A mast on a bus washer is built like a ladder, and this is the crosspiece. It fits between two square uprights, 100 mm wide, whose axes are 430 mm apart. Crosspieces follow each other every 490 mm up the mast.

When one brush arm is open and the other closed, the mast's top is pushed along the lane with 0.6 kN. The crosspieces must then keep the uprights working together. One of them also carries a light sensor. The mast stands in wash water and weather for years, and 1,080 crosspieces are needed annually.

The gap between the uprights is 430 − 100 = 330 mm, which sets the length. The sideways push puts a shear of 0.6 × 490 / 430 = 0.68 kN in each rung. At its welded end that means 0.68 kN × 165 mm, or 113 N m. Square S235 tube of 60 by 60 by 2.5 mm sees about 11 MPa, so it is amply strong.

Both ends are plain square saw cuts against flat faces, which suits a piece made by the thousand. Once welded in, the rung is a closed chamber, and in a zinc bath trapped air or moisture could burst it. Two 12 mm vents, 60 mm from each end in the lower wall, let zinc in and out, and later let water drain.

The model, in OpenSCAD:

```openscad
// Rung.

$fn = 96;

SHEET = 2.5;
STILE = 100;
RUNG = 60;
SKIRT_POST = 120;
RUNG_TUBE = [RUNG, RUNG, SHEET];
VENT = 12;
VENT_IN = 60;
STILE_Y = 215;
RUNG_L = 2 * STILE_Y - STILE;

// Vents or drains in the lower wall of a tube that lies along X.
module vents(stations) {
    for (x = stations)
        translate([x, 0, -SKIRT_POST])
            cylinder(d = VENT, h = SKIRT_POST);
}

module rounded_rectangle(width, height, r) {
    offset(r = r)
        square([width - 2 * r, height - 2 * r], center = true);
}

module tube_section(tube) {
    width = tube[0];
    height = tube[1];
    wall = tube[2];
    difference() {
        rounded_rectangle(width, height, 2 * wall);
        rounded_rectangle(width - 2 * wall, height - 2 * wall, wall);
    }
}

difference() {
    rotate([90, 0, 90])
        linear_extrude(height = RUNG_L)
            tube_section(RUNG_TUBE);
    vents([VENT_IN, RUNG_L - VENT_IN]);
}
```
